- Carries rotation from a sensing helix up to a thermometer's pointer hub.
- All heights from the front end of the tip plug, which has a 90° conical seat, 2 mm wide, in that face.
- Helix: its eye wraps the shaft at 8.25 mm and is welded on. The helix shortens by an estimated 0.75 mm when hot, and the foot should stay off the seat until then.
- Two guide lands: 0.9 mm bore, at 21.3 to 22.3 and 31.5 to 32.5 mm.
- Hub: aluminium, 0.7 mm bore over a land from 34.5 to 34.9 mm, with a 0.85 mm bore behind. It is pressed on with about 70 N, with the foot on the seat, and must not slip round.
- Window: underside at 36.5 mm; a thumb bows it in by 0.8 mm.
- Runs in silicone oil, up to 140 °C.
- 10,000 pieces yearly.

The torque is tiny, so assembly sets the diameter. Pin-ended over the 22 mm from seat to first guide, 0.8 mm steel wire buckles at about 80 N; 0.6 mm wire would go at 25 N, below the 70 N press. Hard-drawn 304 wire is straight, welds to the helix and is a stock size. It leaves 0.1 mm of play in the guides.

The shaft is 35.05 mm long. Its foot hangs 0.8 mm of travel above contact with the seat, just more than the helix shortens, and its 0.15 mm chamfer matches the 90° cone.

The top 0.6 mm is ground to a flat 0.3 mm thick. Its edges, still 0.8 mm apart, cut their own keyways in the hub's 0.7 mm bore, so it can't slip round. The round shoulders below the flats stop the hub at 34.5 mm. The end stands 0.2 mm past the hub, and 1.4 mm short of the window.

The part in CadQuery (millimetres):

```python
"""Shaft, built up from its foot at z = 0, which hangs 0.05 mm above the tip plug's front end.

The *_Z levels count from the gauge's sealing shoulder, 19.3 mm above that end.
"""

import cadquery as cq

BREAK = 0.15
GRIP_Z = 2
GRIP_L = 8
NECK_W = 2
COLLAR_L = 6
CUP_DEPTH = 5.8
COLLAR_Z = GRIP_Z + GRIP_L + NECK_W
RIM_Z = COLLAR_Z + COLLAR_L
FLOOR_Z = RIM_Z - CUP_DEPTH
PROBE_L = 23
TIP_HEAD = 1
TIP_SHANK = 1
TIP_SPIGOT = 1.7
ANVIL_D, FOOT_GAP = 2, 0.8  # a 90 degree seat that the shaft's foot meets only while the hub is pressed on
SHAFT_D = 0.8  # hard-drawn wire
STEM_Z = TIP_HEAD - PROBE_L
SPIGOT_Z = STEM_Z + TIP_SHANK + TIP_SPIGOT
DIAL_T = 0.6
DIAL_FACE_Z = FLOOR_Z + DIAL_T
SPADE_T = 0.3
SPADE_PROUD = 0.2
POINTER_T = 0.2
HUB_T = 0.6
HUB_LAND_L = 0.4
POINTER_LIFT = 2  # above the dial
POINTER_Z = DIAL_FACE_Z + POINTER_LIFT
HUB_Z = POINTER_Z + POINTER_T
SPADE_L = HUB_LAND_L + SPADE_PROUD  # the hub's land seats on its shoulders
SHAFT_Z = SPIGOT_Z - (ANVIL_D - SHAFT_D) / 2 - BREAK + FOOT_GAP
SHAFT_L = HUB_Z + HUB_T + SPADE_PROUD - SHAFT_Z

shaft = cq.Workplane("XY").circle(SHAFT_D / 2).extrude(SHAFT_L).edges("%CIRCLE").chamfer(BREAK)
flats = (
    cq.Workplane("XY", origin=(0, 0, SHAFT_L))
    .rarray(1, SPADE_T + SHAFT_D, 1, 2)
    .rect(SHAFT_D, SHAFT_D)
    .extrude(-SPADE_L)
)

result = shaft.cut(flats)
```
